Two free-running rollers at a ladder's head need a shared axle, 6,000 a year. Measure from its middle.

The hubs are plastic, 35 mm long, bored 12 mm, and centred 23.75 mm either side. The axle is carried by two steel cheeks, each 3 mm thick, with inner faces at 41.5 mm and holes of 12.2 mm. The ladder's stiles leave room for the ends out to 49 mm. The cheeks are the sides of a fork, held by two M4 socket screws, which comes out forward from between the stiles with both rollers.

The worst load is 325 N on each roller, both in the same direction. The rollers turn slowly and only while the ladder is being raised, in rain and grit, with no grease. A user must be able to take the axle out with simple tools, and it must not work its way out by itself. Keep it light, as it sits at the very top.

Light and stiff suggests a tube. In S235, 11.8 mm outside and 7 mm inside, its modulus is 141 mm³. Each roller's load acts 19.25 mm from the middle of its cheek, so the stress is 325 × 19.25 / 141 = 44 MPa, far below the yield of 235.

The 11.8 mm is skimmed from stock tube, and gives the 12 mm hubs 0.2 mm to turn in.

A clip outside each cheek keeps the axle in place. Between the stiles it could slide only 1 mm or so, too little to leave a cheek, so the fork comes out first, with a 3 mm hex key; then either clip pulls off to free the axle. The grooves suit standard DIN 6799 clips: 10 mm across and 1.25 mm wide, starting 44.9 mm from the middle, 0.4 mm outside the cheek. The tube is still 1.5 mm thick there, and the part beyond the cheeks carries no bending.

At 96 mm long, the axle leaves nearly 2 mm of metal outside each groove and ends 1 mm inside the room allowed. The ends are chamfered for entry, and the steel is zinc-plated.

The part in CadQuery (millimetres):

```python
"""Axle."""

import cadquery as cq

HUB_L = 35
AXLE_D, AXLE_BORE, AXLE_L, AXLE_CHAMFER = 11.8, 7, 96, 0.5  # a tube, which runs in the rollers' 12 mm bore
HUB_PLAY, CLIP_PLAY = 0.25, 0.4  # at each end of a hub; between clip and fork
FORK_T = 3
HUB_SPACER_L = 12
CLIP_D = 20
CLIP_GROOVE_D = 10
CLIP_GROOVE_W = 1.25
ROLLER_X = (HUB_SPACER_L + HUB_L) / 2 + HUB_PLAY
FORK_X = ROLLER_X + HUB_L / 2 + HUB_PLAY + FORK_T  # the cheeks' outer faces
CLIP_X = FORK_X + CLIP_PLAY


def make_ring(d, bore, thickness):
    return cq.Workplane("XY").circle(d / 2).circle(bore / 2).extrude(thickness)


axle = (
    cq.Workplane("XY")
    .circle(AXLE_D / 2)
    .extrude(AXLE_L / 2, both=True)
    .edges("%CIRCLE")
    .chamfer(AXLE_CHAMFER)
    .faces(">Z")
    .workplane()
    .hole(AXLE_BORE)
)
ring = make_ring(CLIP_D, CLIP_GROOVE_D, CLIP_GROOVE_W)
for z in (CLIP_X, -CLIP_X - CLIP_GROOVE_W):
    axle = axle.cut(ring.translate((0, 0, z)))

result = axle
```
